At the tool end of a robot arm, a translucent light ring of Ø91 sits on the flange's neck, which is Ø84.85. Above it 3 mm of neck stay bare, up to the gap beside the turning joint. The joint's housing beyond that gap is Ø88, as is the flange below the light.

Fill this bare stretch with a neat ring that also keeps the light ring in place. It must show the joint's zero position, in line with the first tool socket; the housing's rim has a notch to match. A foam seal, Ø83 to Ø87, is glued to the housing and bridges the gap: its PTFE face rubs on the ends of the neck and of the ring. Apart from this light pressure the ring carries no load, and it must not touch the housing 1 mm away. We need 400 a year.

A plain metal ring finishes the edge and stops the light from shining into the joint's gap. I turn it from 6061-T6 tube.

It is 3 mm high, which fills the neck exactly and keeps the 1 mm gap. The outside is Ø88, in line with the housing above and the flange below, so only the light ring stands out. With a Ø85 bore the wall is 1.5 mm, and the 0.15 mm of play on the neck takes clear silicone, which holds the ring.

The zero mark is a round notch of 2 mm diameter, cut 0.5 mm deep through the full height of the rim. It so ends at Ø87, where the seal's track on the flat top begins. It can be seen and felt, and does not wear off as print would. The upper outside edge and the lower bore edge have 0.3 mm chamfers; the lower one helps the ring over the neck.

The model, in OpenSCAD:

```openscad
// Trim ring.

$fn = 360;

FLANGE = 88;
FLANGE_NECK = 85;
TRIM = 3;
CHAMFER = 0.3;
ZERO_MARK = 2;  // a notch in the trim ring, over the first socket
ZERO_MARK_DEPTH = 0.5;
TOOL_SOCKETS = [180, 270];

eps = 0.01;

module trim_ring_section() {
    polygon([
        [FLANGE / 2, 0],
        [FLANGE / 2, TRIM - CHAMFER],
        [FLANGE / 2 - CHAMFER, TRIM],
        [FLANGE_NECK / 2, TRIM],
        [FLANGE_NECK / 2, CHAMFER],
        [FLANGE_NECK / 2 + CHAMFER, 0]
    ]);
}

module zero_mark() {
    rotate(TOOL_SOCKETS[0])
        translate([(FLANGE + ZERO_MARK) / 2 - ZERO_MARK_DEPTH, 0, -eps])
            cylinder(d = ZERO_MARK, h = TRIM + 2 * eps);
}

difference() {
    rotate_extrude() trim_ring_section();
    zero_mark();
}
```
